The left foot of a rolling toy robot ends in a two-part toe cap, and this is the half facing the other foot; it helps to hold the cap on the foot and carries one end of the pin of a free roller that bears up to 2.2 N. Measured forward from the leg's axis and up from the floor, the foot ends on a line from 24 forward, 2 up to 34 forward, 31 up, leaning 3°, and a nose plate reaching 1.8 mm to this side of the seam runs on to 45.5 forward, with a 5.2 mm hole at 40.5 forward, 14.5 up and a 2.7 mm hole at 36 forward, 22 up. The outer half sends a 5 mm screw boss and a 2.6 mm peg through these; the roller, 9 mm across and 5.5 wide, is centred on the seam at 47.5 forward, 4.5 up, on a 2 x 24 mm pin, and the body's middle is 36.5 mm away; 200,000 a year, on indoor floors.

The cap grips the nose plate between its halves, so a single screw is enough. This half is an ABS moulding, 1.8 mm thick, with a straight pull.

- **Screw:** it comes from this side, hidden between the feet, down a well whose 1.6 mm floor starts at the nose plate's face, 1.8 mm from the seam. The outer half's boss fills the hole in the plate and meets that floor.
- **Peg:** a second boss takes the outer half's peg, so the cap cannot turn about the screw.
- **Roller:** a notch leaves 0.3 mm beside the roller and at least 0.4 mm in front and behind. Its front and rear walls lean 5°, since the mould's halves shut there. Beyond the notch, a blind hole 9.15 mm deep, which ends 12.2 mm from the seam, takes this end of the 24 mm pin, and the closed halves trap it.

The outside continues the foot's shape, set in by 0.3 mm, so a small mismatch at the joint looks intended. It stays under 30 mm from the seam, clear of the other foot.

CAD program (CadQuery, mm):

```python
"""Toe cap inner left."""

import math
import cadquery as cq

WALL = 1.8
RIB_DRAFT = 0.6
TIGHT = 0.02
SNUG = 0.05
SHUT_DRAFT = 5
CLEAR_R, PEG_R = 1.25, 1.3
WELL_R, WELL_BOSS_R, WELL_FLOOR = 2.45, 3.6, 1.6
FOOT = [(2, -54.3, 36.6, 28.3), (4.5, -55.8, 37.7, 29.5), (9, -56, 38, 29.8), (15, -54.2, 37.3, 28.7), (21, -49.5, 35.5, 26), (26, -43.3, 33, 22.3), (30, -36.5, 29.5, 17.8), (33, -29, 24, 13), (34.5, -21, 16, 9)]
TOE_LINE, TOE_STEP = ((-24, 2), (-34, 31)), 0.3
TOE_DRAFT = 3  # the toe cap's mould shuts on the plane of this joint
TOE_SCREW, TOE_PEG = (-40.5, 14.5), (-36, 22)
NOSE_T = 1.8
ROLLER, ROLLER_W, ROLLER_PIN = (-47.5, 4.5), 5.5, 24  # its radius is its height
PIN_R = 1


def slope(angle):
    return math.tan(math.radians(angle))


def at(a, z, h=0):
    """A place (a, z) in the parting plane, at a height h along the pull (-x)."""
    return cq.Vector(-h, a, z)


def distances(steps):
    """The distance run at the start and after each step."""
    run = [0]
    for step in steps:
        run.append(run[-1] + step)
    return run


def step_at(run, s):
    """The index of the step in which the distance s lies."""
    return min(sum(d <= s for d in run), len(run) - 1) - 1


def spaced(rows, count, eased=True):
    """Rows at even steps along curves that pass through the given ones and never overshoot them."""
    steps = [math.hypot(b[0] - a[0], max(abs(v - u) for u, v in zip(a[1:], b[1:]))) for a, b in zip(rows, rows[1:])]
    rates = [[(v - u) / h for u, v in zip(a, b)] for a, b, h in zip(rows, rows[1:], steps)]
    slopes = [rates[0], *([2 * p * q / (p + q) if p * q > 0 else 0 for p, q in zip(a, b)] for a, b in zip(rates, rates[1:])), rates[-1]]
    run, out = distances(steps), []
    for i in range(count):
        s = i * run[-1] / (count - 1)
        k = step_at(run, s)
        t, h = (s - run[k]) / steps[k], steps[k]
        ends = zip(rows[k], rows[k + 1], *((slopes[k], slopes[k + 1]) if eased else (rates[k], rates[k])))
        out.append([(1 + 2 * t) * (1 - t) ** 2 * a + t * (1 - t) ** 2 * h * p + t * t * (3 - 2 * t) * b + t * t * (t - 1) * h * q for a, b, p, q in ends])
    return out


def shrunk(rows, inset):
    """The rows of the body that lies so far inside."""
    z0, z1 = rows[0][0], rows[-1][0]
    out = []
    for row in rows:
        z = z0 + inset + (row[0] - z0) * (z1 - z0 - 2 * inset) / (z1 - z0)
        near = [(r, math.sqrt(max(inset**2 - (r[0] - z) ** 2, 0))) for r in rows if abs(r[0] - z) <= inset + 1e-9]
        out.append([z, *(s * min(s * r[i] - d for r, d in near) for i, s in ((1, -1), (2, 1), (3, 1)))])
    return out


def hull(rows, full, inset, draft, count=16):
    """A smooth, drafted body through rows (z, a from, a to, height), which runs a little past the parting. full: 2 an ellipse, 5 nearly square, for each side."""
    rows = spaced(rows, 400)
    middle, reach = (rows[0][0] + rows[-1][0]) / 2, (rows[-1][0] - rows[0][0]) / 2
    sections = []
    for z, a0, a1, high in spaced(shrunk(rows, inset), count, eased=False):
        centre, half, fine = (a0 + a1) / 2, (a1 - a0) / 2, []
        for k in range(201):
            c, s = math.cos(math.radians(k * 0.9)), math.sin(math.radians(k * 0.9))
            n = full[c > 0]
            r = (abs(c) ** n + abs(s) ** n) ** (-1 / n)
            fine.append((centre + r * c * (half - slope(draft) * r * s * high), r * s * high))
        run = distances(math.dist(p, q) for p, q in zip(fine, fine[1:]))
        step, points = run[-1] / 14, []
        for k in range(15):
            i = step_at(run, k * step)
            t = (k * step - run[i]) / (run[i + 1] - run[i])
            points.append([u + (v - u) * t for u, v in zip(fine[i], fine[i + 1])])
        points = [*((a1 + slope(draft) * k * step, -k * step) for k in (2, 1)), *points, *((a0 - slope(draft) * k * step, -k * step) for k in (1, 2))]
        points = [at(a, z + slope(draft) * h * (middle - z) / reach, h) for a, h in points]
        sections.append(cq.Wire.assembleEdges([
            cq.Edge.makeSpline(points, parameters=list(range(len(points)))),
            cq.Edge.makeLine(points[-1], points[0]),
        ]))
    return cq.Workplane(obj=cq.Solid.makeLoft(sections))


def post(spot, r, h0, h1, draft=0):
    """A round post or hole with radius r at h0, narrower toward h1 by the draft."""
    base, way, length = at(*spot, h0), cq.Vector(h0 - h1, 0, 0), abs(h1 - h0)
    if draft:
        return cq.Solid.makeCone(r, r - length * slope(draft), length, base, way)
    return cq.Solid.makeCylinder(r, length, base, way)


def boss(spot, r, h0=0, h1=40):
    return post(spot, r, h0, h1, -RIB_DRAFT)


def beyond(line, inset, draft):
    """All that lies to the left of a line in the parting, from a drafted plane moved back by inset."""
    (a0, z0), (a1, z1) = line
    out = at(z0 - z1, a1 - a0, math.dist(*line) * slope(draft)).normalized()
    return cq.Workplane(cq.Plane(origin=at(a0, z0) - out * inset, normal=out)).rect(400, 400).extrude(200)


def toe_skin(inset):
    return hull(FOOT, (2.5, 4.2), inset + TOE_STEP, draft=1).intersect(beyond(TOE_LINE, 3 if inset else -0.1, TOE_DRAFT))


def roller_notch():
    y, r = ROLLER
    top, foot = ROLLER_W / 2 + 0.3, -3
    width, length = 2 * (r + 0.4), 2 * r + 30
    grow = 2 * (top - foot) * slope(SHUT_DRAFT)
    return (
        cq.Workplane("YZ", origin=(-top, y, r - 15))
        .rect(width, length)
        .workplane(offset=top - foot)
        .rect(width + grow, length + grow)
        .loft(ruled=True)
    )


def make_toe_cap_inner_left():
    # cheek beside the roller
    cheek = (
        cq.Workplane("XZ", origin=(0, *ROLLER))
        .polyline([(1, 0), (1, 3.6), (-6.3, 3.5), (-7.5, 2.2), (-7.5, 0)])
        .close()
        .revolve(360, (0, 0, 0), (1, 0, 0))
    )
    room = (
        toe_skin(WALL)
        .cut(cq.Workplane(obj=boss(ROLLER, 2.1)))
        .cut(cq.Workplane(obj=boss(TOE_PEG, PEG_R + 1, NOSE_T + SNUG)))
        .cut(cq.Workplane(obj=boss(TOE_SCREW, WELL_BOSS_R)))
    )
    part = (
        toe_skin(0)
        .union(cheek)
        .intersect(cq.Workplane("YZ").rect(400, 400).extrude(-200))
        .cut(room)
        .cut(roller_notch())
    )
    holes = [
        post(TOE_SCREW, WELL_R, NOSE_T + WELL_FLOOR, 40, -RIB_DRAFT),
        post(TOE_SCREW, CLEAR_R, -1, NOSE_T + 2),
        post(ROLLER, PIN_R + TIGHT, ROLLER_PIN / 2 + 0.2, 0, -RIB_DRAFT),
        post(TOE_SCREW, WELL_BOSS_R + 0.5, -1, NOSE_T),
        post(TOE_PEG, PEG_R + SNUG, 0, 12.5, RIB_DRAFT),
    ]
    for hole in holes:
        part = part.cut(cq.Workplane(obj=hole))
    return part


result = make_toe_cap_inner_left()
```
